In a camera gimbal this arm links the upright yaw shaft to the roll joint behind the camera. Heights are from the roll axis, distances forward from the rear cover's rim, in mm; left and right are as seen looking forward.

- Yaw shaft: 27.7 forward, 4 mm, with a flat 1.5 from its axis and a notch at height 42.4. The arm rests on a bearing's 5.2 mm inner ring at 39.8 and must clear its 10.3 mm flange.
- It leaves between heights 39.1 and 45.7, through a notch whose ends stop a 9 mm wide arm at ±31°. The plate above has a window 11 wide round the shaft.
- Roll bearing: 9 × 4 mm, flange on the front face, 6.7 forward.
- Behind that face: a driver board, 19.6 wide and up to height 22.6, and two ribbon folds up to 28 long.
- Rear cover: 3.07 mm posts at height 10, ±7.2 sideways, tips 2.2 forward; M1.6 screws through both posts and at height 31.3, 8.3 to the left and 11.8 to the right.
- It must stop roll in the next link's groove, on the left, radius 8.7, whose floor lies 2.4 in front of the front face and whose ends stop a 3.2 mm wide lug at ±34°.
- Load: 30 N backward, sideways or down, at a point 24 below the roll axis, 30 forward and 15 to the left.
- 20,000 a year.

Two jobs set the shape: a stiff beam at the top and a box for board and ribbons below. One A380 die casting does both, with a slide for the beam; rim, seats and ribbon ways are machined.

The beam is solid, about 5 mm thick and 9 to 9.5 mm wide, which fills the height that the notch allows. A backward push bends it with 30 × 66 = 1,980 N·mm. At the ribbon's gutter that is 57 MPa, and beside the eye, where the relief over the bearing's flange leaves 4.6 mm, 63 MPa. A sideways push twists the beam with the same 1,980 N·mm: about 42 MPa of shear, which counts as 73 MPa of tension. As the load acts 15 to the left, the backward push also bends the beam sideways with 30 × 15 = 450 N·mm, which adds at most 7 MPa. A push down twists it with the same 450 N·mm and bends it with at most 30 × 23 = 690 N·mm, well below the other two. The yield is about 160.

The eye has a broached D-bore 6.3 mm long and an M2.5 set screw at 45°, reached through the notch. Its 5.6 mm nose touches only the bearing's inner ring.

The pocket's wall is 1.25 mm. It runs up to 34.5 mm, to hold the two folds next to each other, and bulges to one side. The floor thickens to 2.6 mm round the roll bearing. The stop lug is cast on the front face, 2 mm high. Its sides lean in by 1.5°, as square ones would drag in the die. At the groove's mouth, 0.4 in front of the face, that takes 0.01 off each side, so roll still stops at 34°.

The part in CadQuery (millimetres):

```python
"""Yaw arm; x runs up from the roll axis, y to the left, z back from the rear cover's rim, so that forward is -z."""

from math import radians, sqrt, tan
import cadquery as cq

EAR_TOP = 27.2
AXIS_Z = EAR_TOP  # roll and pitch axes
HEADROOM = 2.5  # added to the yaw arm, so that the camera clears the plate above on the roll stop
ROLL_Y = 27.7
YAW_Z = AXIS_Z + 46.2 + HEADROOM
DRAFT, LONG_DRAFT, CORE_DRAFT = 1.5, 1, 3
STOCK = 0.3  # left on the faces that are machined
FLOOR_ROUND = 0.5  # inside the castings
CROWN = 0.5
LEAD_IN = 0.3
M16 = 1.6
M25 = 2.5
PITCHES = {M16: 0.35}
POST_SEAT = 3.1
POST_GRIP = 0.8
HUB_D = 9
HUB_FLAT = 1.55
HUB_NOSE_D = 5.6
HUB_NOSE = 0.3
SET_SCREW_D = M25
OUTPUT_FLANGE_T = 1
OUTPUT_SEAT = 9.02
BEARING_WALL = 2.6
SHAFT_D = 4
BOARD_T = 1.2
POSTS = [(10, 7.2), (10, -7.2)]
BOSS_R = 2.2
RIBBON_WAY = 5.4
SLOT_X = 6.3
SLOT_W = 2
PLATE_T = 2
YAW_BOARD_T = 1
CUP_COVER_H = 9.5
ARM_R, ARM_DEPTH, ARM_TOP = 11.5, 6.7, 32 + HEADROOM
ARM_WALL = 1.25
BULGE_Y, BULGE_FROM, BULGE_SLOPE = -15, 18.5, 3.5
SPINE_FROM, SPINE_H = 15, 0.8  # the neck runs on down the arm's front as a rib
NECK_W, BEAM_T, BEAM_GAP, BEAM_FILLET, BEAM_ROUND = 10, 5, 1, 4, 3  # the ribbon is stuck on top of the solid beam
EYE_COLLAR_D, EYE_COLLAR, EYE_RELIEF_D, EYE_SCREW_TURN = 7.4, 1.4, 12.6, 45  # the relief clears the bearing's flange; the key reaches through the notch that the arm leaves by
GUTTER_W, GUTTER_DEPTH, GUTTER_FROM = 4.8, 0.8, 14  # leads the ribbon into the neck
NECK_CORE = (-4.9, -1.9)
NECK_CORE_W = 6.6
NECK_SLOT_W = 2.5
CORNER_SCREWS = [(ARM_TOP - 3.2, BULGE_Y + 3.2), (ARM_TOP - 3.2, ARM_R - 3.2)]
ARM_THREAD = 5
BOARD_GAP = 0.2  # the board is screwed to the cover and stands clear of the arm
ROLL_LUG = (6.4, 8.3, 2)  # the roll stop: radius from, to, height
LUG_W = 3.2
PLATE_TOP = YAW_Z - YAW_BOARD_T
PLATE_BOTTOM = PLATE_TOP - PLATE_T
BEAM_TOP = PLATE_BOTTOM - BEAM_GAP - AXIS_Z
EYE = cq.Plane(origin=(BEAM_TOP, 0, -ROLL_Y), xDir=(0, 0, 1), normal=(1, 0, 0))  # on the yaw arm; x runs back along the beam
EYE_FOOT = BEAM_GAP - CUP_COVER_H + BEARING_WALL + OUTPUT_FLANGE_T  # the eye's nose, from the beam's top
EYE_SCREW_Z, NECK_FLOOR = (EYE_FOOT + HUB_NOSE) / 2, ARM_TOP - ARM_WALL - 0.35 - BEAM_TOP
NECK_Z = sum(NECK_CORE) / 2


def eye(x=0, z=0, turn=0):
    """A workplane on the beam's top, x back from the eye's axis and z above the top."""
    return cq.Workplane(EYE).transformed(rotate=(0, 0, turn), offset=(x, 0, z))


def crowned(outline, foot, top, radius=CROWN, lean=DRAFT):
    """The drafted outline, rounded where its walls meet its top."""
    prism = cq.Solid.extrudeLinear(outline.translate(cq.Vector(0, 0, foot)), cq.Vector(0, 0, top - foot), lean)
    return cq.Workplane(obj=prism).faces("<Z").edges().fillet(radius)


def panel(length, width, corner):
    return cq.Sketch().rect(length, width).vertices().fillet(corner)


def rounded(face, radius, corners):
    """The face with those of its vertices rounded that lie on the given corners."""
    points = [cq.Vector(x, y) for x, y in corners]
    found = [v for v in face.Vertices() if any((v.Center() - p).Length < 1e-4 for p in points)]
    return face.fillet2D(radius, found)


def turned(*points):
    """A solid of revolution about z through (diameter, z) points."""
    profile = cq.Workplane("XZ").polyline([(d / 2, z) for d, z in points]).close()
    return profile.revolve(360, (0, 0, 0), (0, 1, 0))


def drill_depth(d, thread):
    return thread + 1.5 * PITCHES[d] + 0.05


def tapped(d, thread):
    """A blind tapped hole down from z = 0, with the drill's run-out and 140 degree point."""
    core, depth = d - PITCHES[d], drill_depth(d, thread)
    return turned((0, 3), (d, 3), (d, -thread), (core, -thread), (core, -depth), (0, -depth - core / 2 * tan(radians(20))))


def pocket_outline(upper, corner, inset=0, bosses=()):
    """The arm's outline, from its round end past the bulge and through the upper points."""
    r, wide = ARM_R - inset, BULGE_Y + inset
    shift = inset * tan(radians(22.5))
    corners = [(BULGE_FROM - BULGE_SLOPE + shift, -r), (BULGE_FROM + shift, wide), *upper]
    wire = (
        cq.Workplane("XY")
        .polyline([(0, -r), *corners, (0, r)])
        .threePointArc((-r, 0), (0, -r))
        .close()
        .val()
    )
    face = cq.Face.makeFromWires(wire)
    if bosses:
        face = rounded(face, BOSS_R, bosses)
    return rounded(face, corner, corners)


def cast_body():
    half, end = NECK_W / 2, BEAM_TOP + 1
    upper = [(ARM_TOP, BULGE_Y), (ARM_TOP, -half), (end, -half), (end, half), (ARM_TOP, half), (ARM_TOP, ARM_R)]
    crown = (
        cq.Workplane("XZ", origin=(0, NECK_W, 0))
        .moveTo(BEAM_TOP, -2 * ARM_DEPTH)
        .lineTo(BEAM_TOP, STOCK - BEAM_ROUND)
        .tangentArcPoint((BEAM_TOP - BEAM_ROUND, STOCK), relative=False)
        .lineTo(BEAM_TOP - BEAM_ROUND, STOCK + 1)
        .lineTo(BEAM_TOP + 2 * BEAM_T, STOCK + 1)
        .lineTo(BEAM_TOP + 2 * BEAM_T, -2 * ARM_DEPTH)
        .close()
        .extrude(2 * NECK_W)
    )
    return crowned(pocket_outline(upper, 2), STOCK, -ARM_DEPTH).cut(crown)


def cast_beam():
    reach, front = ROLL_Y - ARM_DEPTH + 0.5, -ARM_DEPTH - SPINE_H
    foot = BEAM_TOP - BEAM_T - STOCK / 2
    under = foot - reach * tan(radians(LONG_DRAFT))
    plan = (
        eye()
        .circle(HUB_D / 2)
        .extrude(-BEAM_TOP)
        .polyline([(0, HUB_D / 2), (0, -HUB_D / 2), (reach, 0.25 - NECK_W / 2), (reach, NECK_W / 2 - 0.25)])
        .close()
        .extrude(-BEAM_TOP)
    )
    return (
        cq.Workplane("XZ", origin=(0, NECK_W, 0))
        .polyline([
            (BEAM_TOP, -ROLL_Y - HUB_D),
            (BEAM_TOP, 0.5 - ARM_DEPTH),
            (SPINE_FROM - SPINE_H - 0.5, 0.5 - ARM_DEPTH),
            (SPINE_FROM, front),
            (under, front),
            (foot + HUB_D * tan(radians(LONG_DRAFT)), -ROLL_Y - HUB_D),
        ])
        .close()
        .extrude(2 * NECK_W)
        .edges(cq.selectors.NearestToPointSelector((under, 0, front)))
        .fillet(BEAM_FILLET)
        .intersect(plan)
    )


def cast_pocket():
    """The pocket's core, round the screw bosses, the bearing's wall and the posts."""
    floor = ARM_WALL - ARM_DEPTH
    r, top, wide = ARM_R - ARM_WALL, ARM_TOP - ARM_WALL, BULGE_Y + ARM_WALL
    (x, low), (_, high) = CORNER_SCREWS
    x, low, high = x - BOSS_R, low + BOSS_R, high - BOSS_R
    upper = [(x, wide), (x, low), (top, low), (top, high), (x, high), (x, r)]
    room = pocket_outline(upper, 1, ARM_WALL, [(x, low), (x, high)])

    post_x, post_y = POSTS[0]
    step = (
        cq.Workplane("XY", origin=(post_x - 2 * ARM_R, 0, floor))
        .rect(4 * ARM_R, 4 * ARM_R)
        .extrude(BEARING_WALL - ARM_WALL, taper=CORE_DRAFT)
    )
    post = (
        cq.Workplane("XY", origin=(post_x, post_y + 6 - BOSS_R - 0.2, floor))
        .placeSketch(panel(2 * BOSS_R + 0.4, 12, BOSS_R + 0.1))
        .extrude(-BOARD_T - BOARD_GAP - floor, taper=CORE_DRAFT)
    )
    return crowned(room, STOCK, floor, FLOOR_ROUND, CORE_DRAFT).cut(step).cut(post).cut(post.mirror("XZ"))


def stop_lug(inner, outer, height):
    """A cast lug on the arm's front, which runs in a stop's arc; its sides lean in from its foot."""
    front = (0, 0, -ARM_DEPTH)
    rim = cq.Workplane("XY", origin=front).circle(outer).extrude(-height, taper=DRAFT)
    return (
        cq.Workplane("XY", origin=front)
        .center(0, (inner + outer + 1) / 2)
        .rect(LUG_W, outer + 1 - inner)
        .extrude(-height, taper=DRAFT)
        .intersect(rim)
    )


def cast_yaw_arm():
    collar = eye().circle(EYE_COLLAR_D / 2).extrude(EYE_COLLAR, taper=DRAFT)
    gutter_end = ROLL_Y + NECK_CORE[0] + 1
    gutter = (
        eye((GUTTER_FROM + gutter_end) / 2)
        .placeSketch(panel(gutter_end - GUTTER_FROM, GUTTER_W, 1))
        .extrude(-GUTTER_DEPTH, taper=CORE_DRAFT)
        .faces("<X")
        .edges()
        .fillet(FLOOR_ROUND)
    )
    neck = (
        eye(ROLL_Y + NECK_Z)
        .placeSketch(panel(NECK_CORE[1] - NECK_CORE[0], NECK_CORE_W, 1))
        .extrude(ARM_TOP - BEAM_TOP, taper=DRAFT)
    )
    return (
        cast_body()
        .union(cast_beam())
        .cut(cast_pocket())
        .union(stop_lug(*ROLL_LUG))
        .union(collar)
        .cut(gutter)
        .cut(neck)
    )


def hub_bore():
    """The broached bore of the hub, with its lead-in; the shaft's flat faces the set screw."""
    chord = sqrt((SHAFT_D / 2) ** 2 - HUB_FLAT**2)
    bore = (
        eye(z=EYE_COLLAR, turn=EYE_SCREW_TURN)
        .moveTo(HUB_FLAT, chord)
        .threePointArc((-SHAFT_D / 2, 0), (HUB_FLAT, -chord))
        .close()
        .extrude(EYE_FOOT - EYE_COLLAR - 1)
    )
    lead_in = eye(z=EYE_COLLAR).circle(SHAFT_D / 2 + LEAD_IN).extrude(-1, taper=45)
    return bore.union(lead_in)


boss = -BOARD_T - BOARD_GAP

# the rim
part = cast_yaw_arm().cut(
    cq.Workplane("XY").box(4 * BEAM_TOP, 4 * BEAM_TOP, 1, centered=(True, True, False))
)

# the posts and the screws
part = part.cut(
    cq.Workplane("XY", origin=(0, 0, boss)).pushPoints(POSTS).circle(POST_SEAT / 2).extrude(-POST_GRIP)
)
thread = tapped(M16, ARM_THREAD)
for x, y in POSTS + CORNER_SCREWS:
    part = part.cut(thread.translate((x, y, 0)))

# the seat of the output bearing, and the ribbon's slot
seat_depth = BEARING_WALL + STOCK
seat = turned(
    (0, 0), (OUTPUT_SEAT + 2 * LEAD_IN, 0), (OUTPUT_SEAT, LEAD_IN), (OUTPUT_SEAT, seat_depth), (0, seat_depth)
)
part = part.cut(seat.translate((0, 0, -ARM_DEPTH)))
part = part.cut(
    cq.Workplane("XY", origin=(SLOT_X, 0, -ARM_DEPTH)).slot2D(RIBBON_WAY, SLOT_W, 90).extrude(ARM_DEPTH - 2)
)

# the eye
part = part.cut(
    eye(z=EYE_FOOT + HUB_NOSE).circle(EYE_RELIEF_D / 2).circle(HUB_NOSE_D / 2).extrude(-1 - HUB_NOSE)
)
part = part.cut(eye(z=EYE_FOOT).circle(EYE_RELIEF_D / 2).extrude(-1))
part = part.cut(hub_bore())
part = part.cut(eye(ROLL_Y + NECK_Z).slot2D(RIBBON_WAY, NECK_SLOT_W, 90).extrude(NECK_FLOOR))
part = part.cut(
    eye(z=EYE_SCREW_Z, turn=EYE_SCREW_TURN)
    .transformed(rotate=(0, 90, 0))  # z points out along the set screw
    .circle(SET_SCREW_D / 2)
    .extrude(HUB_D)
)

result = part
```
